Instruments that photograph faint fluorescence must breathe without letting in daylight. This part sits on the inner face of a 120 mm exhaust fan, which has a 116 mm bore and holes at 105 mm pitch for 5.5 mm tapping screws. It has to pass the fan's air freely and leave no straight line of sight from the fan into the instrument. A moving stage comes within 38 mm of the fan's inner face. The air is warm and dry, and there is no load beyond the part's own weight. Two fans per instrument make 200 a year.

Bent air passages inside a ring would need a complicated mould, so the louvre is powder-printed in black PA12. Loose powder falls out of the air passages; only a narrow pocket between the outermost blade and the ring is closed and keeps its powder.

Fifteen chevron blades stand at 8 mm pitch, 1.5 mm thick measured across the row, leaving gaps of 6.5 mm. Each blade shifts sideways by 10 mm in the first half of its depth and back in the second. As 10 mm is more than the gap, no straight ray gets through. The gaps still make up 6.5 / 8 = 81% of the face.

The blades are 20 mm deep, which leaves 18 mm to the stage. A ring of 117 mm outside and 113 mm inside ties their ends together. The 120 mm square flange, 3 mm thick, has 6 mm holes over the fan's own, so the same kind of tapping screw holds it.

The part in CadQuery (millimetres):

```python
"""Louvre."""

import cadquery as cq

EXHAUST_PITCH = 105
LOUVRE_L = 20
LOUVRE_FLANGE = 3

# Its chevrons let air out to the fan and no light in
wall, half = 1.5, LOUVRE_L / 2
chevrons = (
    cq.Sketch()
    .push([(8 * i, 0) for i in range(-7, 8)])
    .polygon([
        (-5, 0),
        (wall - 5, 0),
        (5 + wall, half),
        (wall - 5, LOUVRE_L),
        (-5, LOUVRE_L),
        (5, half),
        (-5, 0),
    ])
)

ring = cq.Workplane("XY").circle(117 / 2).circle(113 / 2).extrude(LOUVRE_L)

flange = (
    cq.Workplane("XY")
    .rect(120, 120)
    .extrude(LOUVRE_FLANGE)
    .edges("|Z")
    .fillet(4)
    .faces(">Z")
    .workplane(origin=(0, 0, LOUVRE_FLANGE))
    .hole(115)
    .faces(">Z")
    .workplane(origin=(0, 0, LOUVRE_FLANGE))
    .rect(EXHAUST_PITCH, EXHAUST_PITCH, forConstruction=True)
    .vertices()
    .hole(6)
)

louvre = (
    cq.Workplane("YZ")
    .placeSketch(chevrons)
    .extrude(60, both=True)
    .intersect(cq.Workplane("XY").circle(57).extrude(LOUVRE_L))
    .union(ring)
    .union(flange)
)

result = louvre
```
